- Sits on each end of every stator tooth in a motor and guides the coil over it. Heights are from the end of the iron core, radii from the shaft axis.
- Tooth: 11 mm wide, from radius 42 to 57.5; its shoe inside that is 17.6 wide. A slot of 6.2 × 2.7 lies on its centre line at radius 60.5.
- Slot liners stand 3 mm out of the core beside the tooth.
- Coil: 114 turns of 0.71 mm wire, wound tight by needle; about 168 °C.
- At the rear end two pins, 1.2 × 10, take the wire ends, 3.5 to each side of the centre line at radius 59.3. They pass through a 2 mm circuit board that rests 14 mm high.
- Resin, 125 across, surrounds it later.
- 72,000 a year, both ends together.

The wire presses on this piece while it is wound and heats it for life, so it is PPS with 40% glass. At 72,000 a year one injection mould serves both ends of the core, though only the rear ones receive pins.

The coil runs over a bridge 4.5 mm high, whose edges are rounded 1.5 mm. The flanks below that rounding cover the 3 mm that the liners stand out. The bridge is hollow underneath, to keep the walls even.

Two cheeks, 1.5 mm thick, keep the turns in place. The inner one is 10 mm high. The outer one is 14 mm high and so carries the board.

Behind the outer cheek two posts, 10.8 mm high, have seats 1.3 mm wide and 3.5 mm deep. A pin bonded there ends 17.3 mm high, 1.3 mm above the board. A peg of 6 × 2.5 mm, 3 mm long, places the piece on the core. With 0.1 mm of play all round it doesn't grip its slot, so the winding fixture must hold the piece on the core until the wire ties it down.

CAD program (CadQuery, mm):

```python
"""Tooth insulator."""

import math
import cadquery as cq

DRAFT = 1
CORE_DRAFT = 2
TOOTH_W = 11
SHOE_W = 17.6
SHOE_BACK = 42
SLOT_FLOOR = 57.5
PEG_Y = 60.5
PEG_W = 6
PEG_T = 2.5
PEG_LENGTH = 3
LINER_OVER = 3
BRIDGE_R, CHEEK_T, INNER_CHEEK_H, OUTER_CHEEK_H, OUTER_CHEEK_W = 1.5, 1.5, 10, 14, 26
BRIDGE_H = LINER_OVER + BRIDGE_R
POST_X = 3.5
POST_Y = 59.3
POST_D = 3.2
POST_H = 10.8
TERMINAL_DEPTH = 3.5
TERMINAL_SEAT_D = 1.3  # each pin stands on the floor of its seat and is bonded before winding; the potting and the board then lock it
POSTS = [(-POST_X, POST_Y), (POST_X, POST_Y)]


def lean(length, degrees=DRAFT):
    """How far a drafted wall leans over a length."""
    return abs(length) * math.tan(math.radians(degrees))


def rounded_block(y, width, depth, radius, height, degrees):
    """A drafted block with rounded corners, centred on (0, y), which narrows upward from z = 0."""
    outline = cq.Sketch().rect(width, depth).vertices().fillet(radius)
    return cq.Workplane("XY", origin=(0, y, 0)).placeSketch(outline).extrude(height, taper=degrees)


def saddle_pocket():
    """Cores out the saddle's bridge from below."""
    return rounded_block(
        (SHOE_BACK + SLOT_FLOOR) / 2,
        TOOTH_W - 2 * CHEEK_T - 0.5,
        SLOT_FLOOR - SHOE_BACK - 1,
        1,
        BRIDGE_H - CHEEK_T - 0.3,
        CORE_DRAFT,
    )


def make_tooth_insulator():
    """A saddle on the end of one tooth: the coil runs over its bridge, between two cheeks, and two posts take the terminal pins."""
    cheek = SLOT_FLOOR + CHEEK_T / 2
    bridge = (
        cq.Sketch()
        .push([(0, BRIDGE_H / 2)])
        .trapezoid(TOOTH_W, BRIDGE_H, 89)
        .reset()
        .vertices(">Y")
        .fillet(BRIDGE_R)
    )
    saddle = (
        cq.Workplane("XZ", origin=(0, SHOE_BACK - 0.5, 0))
        .placeSketch(bridge)
        .extrude(-(SLOT_FLOOR - SHOE_BACK + 1))
    )
    for y, width, height in ((SHOE_BACK - CHEEK_T / 2, SHOE_W, INNER_CHEEK_H), (cheek, OUTER_CHEEK_W, OUTER_CHEEK_H)):
        saddle = saddle.union(rounded_block(y, width, CHEEK_T, 0.4, height, 0.7))

    foot = PEG_Y + PEG_T / 2 + 0.3 - cheek
    saddle = saddle.union(rounded_block(cheek + foot / 2, 2 * POST_X + POST_D + 1, foot, 0.4, CHEEK_T, DRAFT))

    narrowing = 2 * lean(PEG_LENGTH, CORE_DRAFT)
    peg = (
        cq.Workplane("XY", origin=(0, PEG_Y, 0))
        .slot2D(PEG_W, PEG_T)
        .workplane(offset=-PEG_LENGTH)
        .slot2D(PEG_W - narrowing, PEG_T - narrowing)
        .loft(ruled=True)
    )
    posts = cq.Workplane("XY").pushPoints(POSTS).circle(POST_D / 2).extrude(POST_H, taper=0.7)
    saddle = saddle.union(peg).union(posts)

    post_tops = cq.Workplane("XY", origin=(0, 0, POST_H)).pushPoints(POSTS)
    notches = post_tops.rect(POST_D + 0.2, 2 * POST_D).extrude(OUTER_CHEEK_H - POST_H, taper=-CORE_DRAFT)
    seats = (
        cq.Workplane("XY", origin=(0, 0, POST_H))
        .pushPoints(POSTS)
        .circle(TERMINAL_SEAT_D / 2)
        .extrude(-TERMINAL_DEPTH)
    )
    return saddle.cut(notches).cut(seats).cut(saddle_pocket())


result = make_tooth_insulator()
```
